Keep fingers and fluff away from a lidar's belt drive: that is this cover's job. It sits still while a turntable spins in its middle at 600 rpm.

Heights are from the base plate's top, positions from the turntable's axis, front toward -y. On the base a centring lip, 1 mm high, follows the cover's edge; its outer face has a radius of 27.95 mm round the turntable and 11.95 mm round the motor axis at (0, -44.5). The turntable's disc is 53 mm across, from 4.5 to 6.5 mm up. The motor pulley is 9.5 mm across and ends at 3.5 mm. Above, a spinning head 60 mm across begins at 6.3 mm.

M3 screws come down at (±19, -37.5) into posts below the base, and a 2.2 mm tapping screw with a 4.2 x 1.8 mm head at (0, 32.5). The only load is handling. Indoor use, 2,000 a year.

The cover has to fit between a pulley that ends at 3.5 mm and a head that starts at 6.3. I make the top 1.5 mm thick with its underside at 4 mm, so it clears the pulley by 0.5 and the head by 0.8 mm.

It is a thin shell with an odd outline, moulded in ABS and parted under the top, with skirt and screw tubes in the core at 1° of draft. The 1.4 mm skirt drops over the base's lip with 0.15 mm of play, which centres the 55 mm opening round the turntable and keeps the 1 mm gap even.

The front screws pass through tubes that reach down to the base, so tightening them can't bend the top. At the rear the screw sits close to the spinning head's edge, so its head is sunk in a 1.9 mm well and stays below the surface. The top edge is rounded to 0.6 mm.

The model, in CadQuery:

```python
"""Lidar hood. Covers the belt; its rim is z = 0."""

import math
import cadquery as cq

M3_HOLE = 3.4
TAPPING_HOLE = 2.5
DRAFT = 1
LIDAR_REACH = 44.5
LIDAR_POST_X = 19
LIDAR_POST_YS = (-37.5, 14.5)
LIDAR_WALL = 1.5
HOOD_H = 5.5
HOOD_R = 29.5
HOOD_NOSE_R = 13.5
HOOD_WAIST_Y = -34
HOOD_EDGE = 0.6
HOOD_SKIRT = 1.4
HOOD_EAR_AT = (0, 32.5)
HOOD_EAR_D = 7
HEAD_SCREW_SINK = 1.9
TABLE_D = 53
TABLE_GAP = 1


def rod(d, z, at=(0, 0), draft=0):
    """An upright cylinder from z[0] to z[1]; with draft it narrows toward z[1]."""
    return cq.Workplane("XY", origin=(*at, z[0])).circle(d / 2).extrude(z[1] - z[0], taper=draft)


FRONT_POSTS = [(side * LIDAR_POST_X, LIDAR_POST_YS[0]) for side in (1, -1)]


def lidar_outline(z, inset=0):
    """Round the head, with a nose over the motor."""
    r, nose = HOOD_R - inset, HOOD_NOSE_R - inset
    waist = (nose, HOOD_WAIST_Y + inset * 0.3)
    touch = math.atan2(waist[1], waist[0]) + math.acos(r / math.hypot(*waist))
    shoulder = (r * math.cos(touch), r * math.sin(touch))
    # The waist is rounded; its arc starts and ends this far from the corner
    trim = (6 + inset) * math.tan(-touch / 2)
    low = (nose, waist[1] - trim)
    high = (nose - trim * math.sin(touch), waist[1] + trim * math.cos(touch))
    return (
        cq.Workplane("XY", origin=(0, 0, z))
        .moveTo(nose, -LIDAR_REACH)
        .lineTo(*low)
        .tangentArcPoint(high, relative=False)
        .lineTo(*shoulder)
        .threePointArc((0, r), (-shoulder[0], shoulder[1]))
        .lineTo(-high[0], high[1])
        .tangentArcPoint((-low[0], low[1]), relative=False)
        .lineTo(-nose, -LIDAR_REACH)
        .threePointArc((0, -LIDAR_REACH - nose), (nose, -LIDAR_REACH))
        .close()
    )


def lidar_ears(d):
    return cq.Workplane("XY").center(0, LIDAR_POST_YS[0]).slot2D(2 * LIDAR_POST_X + d, d)


def lidar_tail():
    # The ear of the screw that holds the hood down at the rear
    start, end = HOOD_R - HOOD_EAR_D, HOOD_EAR_AT[1] + HOOD_EAR_D / 2
    return cq.Workplane("XY").center(0, (start + end) / 2).slot2D(end - start, HOOD_EAR_D, 90)


def hood_screw_well():
    return rod(4.6, (HOOD_H, HOOD_H - HEAD_SCREW_SINK), HOOD_EAR_AT, DRAFT)


under = HOOD_H - LIDAR_WALL

skirt = (
    lidar_outline(under)
    .extrude(-under, taper=DRAFT)
    .cut(lidar_outline(0, HOOD_SKIRT).extrude(under, taper=DRAFT))
)

top = (
    lidar_outline(under)
    .extrude(LIDAR_WALL)
    .faces(">Z")
    .edges()
    .fillet(HOOD_EDGE)
    .union(lidar_ears(7).extrude(LIDAR_WALL).translate((0, 0, under)))
    .union(lidar_tail().extrude(LIDAR_WALL).translate((0, 0, under)))
    .cut(rod(TABLE_D + 2 * TABLE_GAP, (0, HOOD_H)))
)

hood = skirt.union(top)
for at in FRONT_POSTS:
    hood = hood.union(rod(5.8, (under, 0), at, DRAFT))
hood = hood.union(rod(HOOD_EAR_D, (under, 0), HOOD_EAR_AT, DRAFT))
hood = hood.cut(hood_screw_well())
for at in FRONT_POSTS:
    hood = hood.cut(rod(M3_HOLE, (0, HOOD_H), at))
hood = hood.cut(rod(TAPPING_HOLE, (0, HOOD_H), HOOD_EAR_AT))

result = hood
```
